One of two posts that hold the tilting head of a desktop solar tracker; this one carries the tilt servo. Heights are from the tilt axis.

- Servo: case 12.2 mm wide, from 6.1 mm above the axis to 16.7 mm below. Ears lie on the inner face, with M2 screws 8.6 mm above and 19.2 mm below.
- Foot: level with the top of a turntable 94.5 mm below, but 2.5 mm outside its edge, so that the lower rails carry the post.
- Two lower rails, 3 mm thick and 15 mm high, run past the post's edges, their outer faces 20 mm apart. Each has a slot of 3.25 × 8.25 mm, centred 7.5 mm above the turntable.
- An upper rail's tab, 3 mm thick and 8 mm high, passes through on the centre line, 33 mm below.
- The head's flat underside swings round the axis at 13 mm, from level to upright.
- Stall torque 0.15 N m. Indoors, 3,000 a year.

The rails' outer faces fix the width at 20 mm. The servo's window, 12.7 mm wide with its play, then leaves a strip of 3.65 mm on each side, the weakest place. At stall the upper screw takes 0.15 / 0.0278 = 5.4 N, half to each strip: 2.7 N × 11.7 mm / 6.7 mm³ = 4.7 MPa. Laser-cut 3 mm plywood bears that comfortably.

The top has to clear the head yet enclose the upper screw. An arc of 12 mm radius about the axis leaves 1 mm to the head and 2.3 mm of wood above the screw hole.

At the foot, notches 3 mm deep and 15.25 mm high let the rails lie flush, and an 8 mm tab on each side enters their slots. A slot of 3.25 × 8.25 mm takes the upper rail. The servo's two screw holes are the only round ones, since no other screw, tie or wire goes through the post.

CAD program (FreeCAD, mm):

```python
"""Drive upright."""

import math

import FreeCAD as App
import Part
from FreeCAD import Vector

PLY = 3
PLAY = 0.25  # of a tab in its slot: takes a sheet 8 % over size, and the glue
LEAD_IN = 0.4  # chamfer on the corners of a tab
M2_HOLE = 2.2
FOOT_H = 8
DECK_PILLAR_H = 18
BASE_TOP = FOOT_H + PLY
SERVO_L = 22.8
SERVO_W = 12.2
SERVO_EAR_T = 2.5
SERVO_PITCH = 27.8
SERVO_UP = 6.8
SERVO_AXIS = 6.1  # from the short end
SERVO_COLLAR_H = 4
SERVO_PLAY = 0.5  # in its window
SPLINE_H = 3
SERVO_MID = SERVO_AXIS - SERVO_L / 2
SERVO_HOLES = [SERVO_MID - SERVO_PITCH / 2, SERVO_MID + SERVO_PITCH / 2]
SPLINE_TOP = SERVO_UP + SERVO_COLLAR_H + SPLINE_H
HORN_WEB = 1.2
HORN_TOP = SPLINE_TOP + HORN_WEB
DECK_Z = BASE_TOP + DECK_PILLAR_H
PAN_SERVO_Z = DECK_Z - SERVO_EAR_T
DISC_TOP = PAN_SERVO_Z + HORN_TOP  # the horn lies flush in the disc
UPRIGHT_W = 20
RAIL_H = 15
RAIL_TAB = 8
UPPER_RAIL_Z = 103
AXIS_Z = 136
HEAD_R = 12  # of the drive upright, about the tilt axis


def servo_window():
    """Window and screw holes of a 9 g servo, about its output."""
    length, width = SERVO_L + SERVO_PLAY, SERVO_W + SERVO_PLAY
    window = Part.makeBox(length, width, PLY, Vector(SERVO_MID - length / 2, -width / 2, 0))
    holes = [Part.makeCylinder(M2_HOLE / 2, PLY, Vector(x, 0, 0)) for x in SERVO_HOLES]
    return Part.makeCompound([window] + holes)


def upright_outline(head_radius):
    """From the level of the turntable's top at y = 0 to an arc about the tilt axis; the lower rails lie flush in its notches."""
    axis, shoulder = AXIS_Z - DISC_TOP, UPRIGHT_W / 2 - PLY
    side = UPRIGHT_W / 2
    top = axis + math.sqrt(head_radius**2 - side**2)
    tab_low, tab_high = (RAIL_H - RAIL_TAB) / 2, (RAIL_H + RAIL_TAB) / 2
    right = [
        Vector(shoulder, 0, 0),
        Vector(shoulder, tab_low, 0),
        Vector(side - LEAD_IN, tab_low, 0),
        Vector(side, tab_low + LEAD_IN, 0),
        Vector(side, tab_high - LEAD_IN, 0),
        Vector(side - LEAD_IN, tab_high, 0),
        Vector(shoulder, tab_high, 0),
        Vector(shoulder, RAIL_H + PLAY, 0),
        Vector(side, RAIL_H + PLAY, 0),
        Vector(side, top, 0),
    ]
    left = [Vector(-p.x, p.y, 0) for p in reversed(right)]
    sides = Part.makePolygon(left + right)
    head = Part.Arc(right[-1], Vector(0, axis + head_radius, 0), left[0]).toShape()
    return Part.Face(Part.Wire(sides.Edges + [head]))


upright = upright_outline(HEAD_R).extrude(Vector(0, 0, PLY))

slot_w, slot_h = PLY + PLAY, RAIL_TAB + PLAY
rail_slot = Part.makeBox(
    slot_w, slot_h, PLY, Vector(-slot_w / 2, UPPER_RAIL_Z - DISC_TOP - slot_h / 2, 0)
)

window = servo_window()
window.rotate(Vector(0, 0, 0), Vector(0, 0, 1), 90)
window.translate(Vector(0, AXIS_Z - DISC_TOP, 0))

result = upright.cut(rail_slot).cut(window)
Part.show(result)
```
